The plastic cap on a small robot joint must keep out dust and splashed water (IP54). Please design the seal between cap and housing.

The housing is a round barrel, 76 mm outside, cut off by a plane tilted 17° from square. Its rim is about 2.8 mm wide, measured radially. The cap has a parallel face above it, about 2.3 mm wide, and round this face an edge that laps the barrel with 0.25 mm of play per side. Only at the rim's high end does this edge stop short, up to 0.4 mm above the rim. Three M3 screws pull the cap down onto fixed pillars, which leave a gap of 1.35 mm between the two faces, measured square to them. The cap is thin and must not bow between its screws.

The seal should stay with the cap when a fitter opens the joint. Temperature is 5 to 40 °C, with a warm motor below. Quantity: 15,000 a year.

The gap is fixed by the pillars, so the seal must fill it with little force; three screws and a thin cap could not squeeze solid rubber evenly. Closed-cell foam does it. A 2 mm sheet pressed to 1.35 mm is squeezed by about a third, which also takes up an uneven rim.

A round barrel cut at 17° has an elliptical rim, so the ring is an ellipse too: 79.5 x 76 mm outside, the long axis being 76 / cos 17°. A round ring would miss 1.7 mm of the rim's 2.9 mm at the high and low ends, measured along the slope.

It is 3.2 mm wide across the short axis. That covers the 2.8 mm rim, but the cap's face is narrower and presses only the outer 2.1 mm of the ring; the inner 1.1 mm hangs free and merely makes the ring easier to handle. With the cap pushed aside by its full play of 0.25 mm, 1.9 mm of squeezed foam remain, which is enough against dust and splashes. The outer edge stays within the cap's lapping edge, which guides the ring while it is stuck in. A flat ring needs only a steel-rule die and adhesive-backed sheet.

CAD program (CadQuery, mm):

```python
"""Small cap gasket."""

import cadquery as cq
from math import cos, radians

GASKET_T = 2
GASKET_WIDE = 3.2  # closed-cell EPDM
R = 38
SLANT = 17

stretch = 1 / cos(radians(SLANT))
ring = (
    cq.Workplane("XY")
    .ellipse(R * stretch, R)
    .ellipse((R - GASKET_WIDE) * stretch, R - GASKET_WIDE)
    .extrude(GASKET_T)
)

result = ring
```
